Where each wire of a bead maze enters the painted wooden base, a small cap has to hide the hole and stop falling beads from marking the paint. The wire is 2.86 mm across and stands square to the base; the cap goes on over its end, which has 3.0 mm ribs. Centred on the wire, the hole's mouth is 4 mm across, and the base stays flat out to 6.2 mm from the axis. Up to about 25 mm³ of spare epoxy rises from the hole and must not show on the paint or reach the beads. The lowest bead, with a 7 mm bore, rests on the cap, which carries none of the wire's load. Children will chew it. Four go on each toy, 400,000 a year.

At 400,000 a year a many-cavity mould pays, so the cap is black ABS, which also takes epoxy well.

It is 11 mm across, which leaves 0.7 mm of flat base outside it and is well over the bead's 7 mm bore. It stands 2.5 mm high, with a 1.8 mm radius round the top, so that beads and fingers meet no sharp edge.

The underside has a hollow 8 mm across and 1.2 mm deep. Round the wire it holds about 50 mm³, twice the spare epoxy, and that epoxy glues the cap down. The hollow also leaves fairly even walls, 1.3 mm over the top and 1.5 mm at the rim.

The bore is 3.0 mm at the top: it just pushes over the ribs and then sits close on the wire. It widens downward by 1 degree a side, and hollow and outside have 3 degrees, so that the cap parts at its underside and leaves the mould cleanly.

The part in FreeCAD (millimetres):

```python
"""Collar."""

import math

import FreeCAD as App
import Part
from FreeCAD import Vector

HEAD_D, HEAD_H, HEAD_R, HEAD_DRAFT = 11, 2.5, 1.8, 3
COLLAR_BORE, BORE_DRAFT = 3, 1  # is pushed over the wire's ribs and sits snugly on its coat
WELL_D, WELL_H, WELL_R = 8, 1.2, 0.5  # hollow underside: it takes up the spare epoxy, which glues the collar down

head = Part.makeCone(HEAD_D / 2, HEAD_D / 2 - HEAD_H * math.tan(math.radians(HEAD_DRAFT)), HEAD_H)
head = head.makeFillet(HEAD_R, [e for e in head.Edges if e.BoundBox.ZMin > HEAD_H / 2])

well = Part.makeCone(WELL_D / 2, WELL_D / 2 - WELL_H * math.tan(math.radians(HEAD_DRAFT)), WELL_H)
well = well.makeFillet(WELL_R, [e for e in well.Edges if e.BoundBox.ZMin > WELL_H / 2])

# the bore is COLLAR_BORE wide at the top and widens downwards
bore = Part.makeCone(
    COLLAR_BORE / 2 + HEAD_H * math.tan(math.radians(BORE_DRAFT)),
    COLLAR_BORE / 2,
    HEAD_H,
)

result = head.cut(well).cut(bore)
Part.show(result)
```
